This is the working end of a toy screwdriver for children from three.

Datum: the mouth of the handle. The handle has a bore 15 mm across and 30 deep, and the blade must stay in it for good.

It drives wooden bolts with 22 mm heads. Their slots are 4.5 mm wide and plunged with an 18 mm saw, so the floor is curved: 6.5 mm deep in the middle, and about 17 mm long at the surface. The blade must not ride up out of the slot. Pieces beside the bolt may stand 40 mm above its head, and the hand should stay clear of them. The tool has to fit a 240 mm long box with its 100 mm handle.

Torque is up to 1 N m. It must be blunt and safe if a child falls on it. 20,000 a year.

A blunt, light tip matters more here than a hard one, so the blade is beech, turned with the grain along its length. The shank is 14.9 mm and 29 long, which leaves 0.1 mm for glue and 1 mm at the bottom of the bore.

It stands out 75 mm, enough to keep the hand above its neighbours. Over the last 26 mm it tapers to 13 wide, and two faces are milled to a tip 6 mm thick. Near the end those faces are parallel, as a wedge would climb out of the slot. Corners of 2.5 mm radius rest on the curved floor, so the tip sinks about 5 mm.

That tip is the weak point. A 4.5 mm slot admits only a 4 x 13 section, in which 1 N m gives 1000 / (0.27 × 13 × 4²) = 18 MPa in torsion, over the 12 or so that beech stands; on paper it is good for 0.7 N m, short of the torque by about a third. So the tip is 6 mm thick: 1000 / (0.25 × 13 × 6²) = 8.5 MPa, good for 1.4 N m on paper, which a test still has to confirm. It doesn't enter a 4.5 mm slot, so the bolts' designer is asked to widen the slots of all the bolts to 6.5 mm, which leaves 7.75 mm of the head on each side. The blade and the bolts have to change together.

CAD program (CadQuery, mm):

```python
"""Blade. A dowel with a coned end and two milled faces; its rounded corners rest on the slot's curved floor."""

import cadquery as cq

GLUE_GAP = 0.1
RUN_GAP = 0.5
LEAD_IN = 1
SLOT_W = 6.5  # asked of the bolts' designer: the tip that fits a 4.5 mm slot is too weak for 1 N m
SOCKET_D = 15
SOCKET_L = 30
SHANK_L = SOCKET_L - LEAD_IN
SHANK_D = SOCKET_D - GLUE_GAP
BLADE_L, BLADE_TAPER, BLADE_FACE_R, BLADE_BLEND = 75, 26, 110, 6
BLADE_TIP_W, BLADE_TIP_T, BLADE_TIP_L, BLADE_CORNER = 13, SLOT_W - RUN_GAP, 5.5, 2.5  # a parallel tip, where a wedge would cam out


def blade_face():
    """What is milled off one side: the tip is parallel where it enters a bolt's slot, then crowned."""
    root = (BLADE_TIP_T / 2, BLADE_L - BLADE_TIP_L)
    return (
        cq.Workplane("XZ")
        .moveTo(*root)
        .radiusArc((SOCKET_D / 2, BLADE_L - BLADE_TAPER), BLADE_FACE_R)
        .lineTo(SOCKET_D / 2, BLADE_L)
        .lineTo(BLADE_TIP_T / 2, BLADE_L)
        .close()
        .extrude(SOCKET_D, both=True)
        .edges(cq.selectors.NearestToPointSelector((root[0], 0, root[1])))
        .fillet(BLADE_BLEND)
    )


blade = (
    cq.Workplane("XZ")
    .polyline([(0, -SHANK_L), (SHANK_D / 2, -SHANK_L), (SHANK_D / 2, BLADE_L - BLADE_TAPER), (BLADE_TIP_W / 2, BLADE_L), (0, BLADE_L)])
    .close()
    .revolve(360, (0, 0), (0, 1))
    .edges(">Z")
    .fillet(BLADE_CORNER)
)
waste = blade_face()
blade = blade.cut(waste).cut(waste.mirror("YZ"))

result = blade
```
